This part carries a 60 mm square servo motor on a robot's elbow and lets its belt be tensioned by 3 mm of travel along the line to the driven axis. Measured from the motor's axis, the elbow offers a flat face reaching 32 mm toward that axis, 40 mm away from it and 47 mm to either side, with a 55 mm hole for the pulley and four M5 threads at ±16 mm along the belt line and ±37 mm across it; the motor has a 50 mm pilot, 3 mm high, and four 5.5 mm holes on a 70 mm circle at 45°. The motor weighs 1.25 kg, its peak torque is 1.8 N m, and the belt pulls with up to 200 N. Yearly need: 300.

The motor needs a pilot, four threads and a way to slide, all of which a flat plate can give.

I cut it from 5052-H32, 60 × 90 × 6 mm. With 1.5 mm of slide each way, its inner edge comes to 31.5 mm from the motor's nominal axis, just inside the face's 32 mm. Its 90 mm length puts material round the elbow's screws, which lie beyond the motor's flange and so stay within reach of a key.

Four slots, 5.5 mm wide and 3 mm between end centres, run along the belt line. Tensioning then needs no extra part.

The 6 mm thickness gives each M5 motor screw, which reaches 5 mm in, about six turns of thread, and takes the whole 3 mm pilot. Laser cutting makes outline and slots; only the 50 mm pilot bore, with its lead-in, and the threads are machined. The plate is painted.

CAD program (build123d, mm):

```python
"""J4 motor plate."""

import math
from typing import NamedTuple
from build123d import *

J4_Z = 180  # J4 above J3
LEAD = 0.5  # lead-in chamfer of bores, spigots and shaft ends
PITCH = {3: 0.5, 4: 0.7, 5: 0.8, 6: 1, 8: 1.25, 10: 1.5, 16: 2}
CLEARANCE = {3: 3.4, 4: 4.5, 5: 5.5, 6: 6.6, 8: 9, 10: 11, 16: 18}
COUNTERBORE = {3: 6.5, 4: 8, 5: 10, 6: 11, 8: 15, 10: 18, 16: 34}
DRILL_POINT = 140


def up(z, x=0, y=0):
    return Plane((x, y, z), (1, 0, 0), (0, 0, 1))


def down(z, x=0, y=0):
    return Plane((x, y, z), (1, 0, 0), (0, 0, -1))


def front(x, y=0, z=0):
    return Plane((x, y, z), (0, 1, 0), (1, 0, 0))


def back(x, y=0, z=0):
    return Plane((x, y, z), (0, 1, 0), (-1, 0, 0))


def polar(radius, angle):
    return radius * math.cos(math.radians(angle)), radius * math.sin(math.radians(angle))


def ring(pcd, count, start=0):
    return [polar(pcd / 2, start + k * 360 / count) for k in range(count)]


def corners(length, width):
    return [(a * length / 2, b * width / 2) for a, b in ((1, 1), (-1, 1), (-1, -1), (1, -1))]


def spun(points, plane=Plane.XY):
    """A body of revolution about the plane's z from (diameter, z) corners; a third number rounds that corner."""
    face = Face(Wire.make_polygon([(p[0] / 2, p[1]) for p in points]))
    for d, z, radius in (p for p in points if len(p) == 3):
        face = face.fillet_2d(radius, [face.vertices().sort_by_distance((d / 2, z))[0]])
    return plane * Solid.revolve(Plane.XZ * face, 360, Axis.Z)


def cut(*tools):
    add([solid for tool in tools for solid in (tool if isinstance(tool, list) else [tool])], mode=Mode.SUBTRACT)


def point_of(d, angle=DRILL_POINT):
    """The height of a drill's point."""
    return d / 2 / math.tan(math.radians(angle / 2))


class Bolts(NamedTuple):
    """A set of like screws. The heads bear on seat, whose z points to the heads; grip lies between it and the tapped face."""
    seat: Plane
    at: list
    d: int
    length: float
    grip: float
    sink: float = 0  # depth of the counterbore above the seat
    head: str = "cap"
    through: float = 0  # thickness of the tapped wall, if the thread runs through it
    lean: float = 0  # degrees by which the heads lean away from the middle of the seat
    wide: float = 0  # diameter of the counterbore, if it is wider than usual

    @property
    def pitch(self):
        return 1 if self.head == "plug" else PITCH[self.d]

    @property
    def counterbore(self):
        return self.wide or COUNTERBORE[self.d]

    @property
    def tapped(self):
        return self.through or self.length - self.grip + 2 * self.pitch

    @property
    def drilled(self):
        return self.through or self.tapped + 2 * self.pitch

    @property
    def slant(self):
        """How far a leaning hole runs on past the middle of its mouth."""
        return self.d * math.tan(math.radians(self.lean))

    def placed(self, place):
        """The same screws, once the piece that they are given in stands at place."""
        return self._replace(seat=Plane(place * self.seat.location))

    def within(self, place):
        """The same screws, seen from a piece that stands at place."""
        return self.placed(place.inverse())

    def reversed(self):
        """The same holes, seen from the tapped face."""
        return self.placed(self.seat.location * Pos(0, 0, -self.grip) * Rot(180, 0, 0) * self.seat.location.inverse())._replace(at=[(x, -y) for x, y in self.at])

    def spots(self, depth=0):
        return [self.seat.location * (Location((x, y, 0), (-y, x, 0), self.lean) if self.lean else Pos(x, y)) * Pos(0, 0, -depth) for x, y in self.at]

    def holes(self):
        """Clearance holes, with their counterbores or countersinks."""
        d, wide = CLEARANCE[self.d], self.counterbore
        mouth = [(wide, 0), (wide, self.sink), (0, self.sink)] if self.sink else [(d, 0), (0, 0)]
        if self.head == "flat":
            mouth = [(d, (d - 2.3 * self.d) / 2), (2.3 * self.d, 0), (0, 0)]
        elif self.sink:
            mouth.insert(0, (d, 0))
        tool = spun([(0, -self.grip - self.slant), (d, -self.grip - self.slant), *mouth])
        return [tool.moved(spot) for spot in self.spots()]

    def taps(self):
        """Tapped holes, with the drill's run-out under a blind thread."""
        core = self.d - self.pitch
        foot = [(0, -self.tapped)] if self.through else [(0, -self.drilled - point_of(core)), (core, -self.drilled), (core, -self.tapped)]
        tool = spun([*foot, (self.d, -self.tapped), (self.d, self.slant), (0, self.slant)])
        return [tool.moved(spot) for spot in self.spots(self.grip)]

    def threads(self):
        return [{"male": False, "d": self.d, "pitch": self.pitch, "from": tuple(a.position), "to": tuple(b.position)}
                for a, b in zip(self.spots(self.grip), self.spots(self.grip + self.tapped))]


class Bore(NamedTuple):
    """A stepped bore under a face: (diameter, depth) from the mouth down. The mouth and the steps listed in leads have a lead-in."""
    face: Plane
    steps: list
    leads: tuple = (0,)

    def corners(self):
        points, top = [], 0
        for k, (d, depth) in enumerate(self.steps):
            points += [(d + 2 * LEAD, -top), (d, -top - LEAD)] if k in self.leads else [(d, -top)]
            points.append((d, -depth))
            top = depth
        return points

    def solid(self):
        return spun([(0, 0), *self.corners(), (0, -self.steps[-1][1])], self.face)


class Servo(NamedTuple):
    """An AC servo motor. Its flange face is z = 0, its shaft points to +z; stator, brake and encoder follow each other behind."""
    square: int
    pilot: int
    pilot_h: float
    pcd: int
    screw: int
    flange: int
    stator: int
    brake: int
    encoder: int
    cap: int
    shaft: int
    shaft_l: int
    key: int
    plug: int


SERVO_60 = Servo(60, 50, 3, 70, 5, 7, 52, 26, 22, 48, 14, 30, 5, 11)


def motor_bolts(servo, length, through=0):
    """The screws through a motor's flange, in the motor's frame."""
    return Bolts(down(-servo.flange), ring(servo.pcd, 4, 45)[::2 if servo.square < 50 else 1], servo.screw, length, servo.flange, through=through)


BELT_PITCH = 5
J4_TEETH, J4_BELT_TEETH = (48, 30), 80


def pitch_r(teeth):
    return teeth * BELT_PITCH / (2 * math.pi)


def belt_span(teeth, first, second):
    """The distance between two pulleys' axes that a belt of so many teeth gives."""
    r1, r2, span = pitch_r(first), pitch_r(second), teeth * BELT_PITCH / 2
    for _ in range(20):
        a = math.asin((r1 - r2) / span)
        span = (teeth * BELT_PITCH - r1 * (math.pi + 2 * a) - r2 * (math.pi - 2 * a)) / (2 * math.cos(a))
    return span


BELT_CASE_X = 62
BELT_ROOM_X = 54
J4_MOTOR_Y = belt_span(J4_BELT_TEETH, *J4_TEETH)
PLATE_T = 6
J4_MOTOR_AT = back(BELT_CASE_X + PLATE_T, J4_MOTOR_Y, J4_Z).location * Rot(0, 0, 90)
J4_PLATE_BOLTS = Bolts(front(BELT_CASE_X + PLATE_T, J4_MOTOR_Y, J4_Z), corners(32, 74), 5, 16, PLATE_T, head="washer", through=BELT_CASE_X - BELT_ROOM_X)
J4_MOTOR_BOLTS = motor_bolts(SERVO_60, 12, PLATE_T).placed(J4_MOTOR_AT)
SLIDE = 3  # travel of a motor plate, to tension its belt
J4_PLATE = (60, 90)
J4_PLATE_AT = front(BELT_CASE_X, J4_MOTOR_Y, J4_Z).location

with BuildPart() as plate:
    with BuildSketch():
        RectangleRounded(*J4_PLATE, 6)
        with Locations(*J4_PLATE_BOLTS.at):
            SlotCenterToCenter(SLIDE, CLEARANCE[5], mode=Mode.SUBTRACT)
    extrude(amount=PLATE_T)
    cut(Bore(up(PLATE_T), [(SERVO_60.pilot, PLATE_T)]).solid(), J4_MOTOR_BOLTS.within(J4_PLATE_AT).taps())

result = plate.part
```
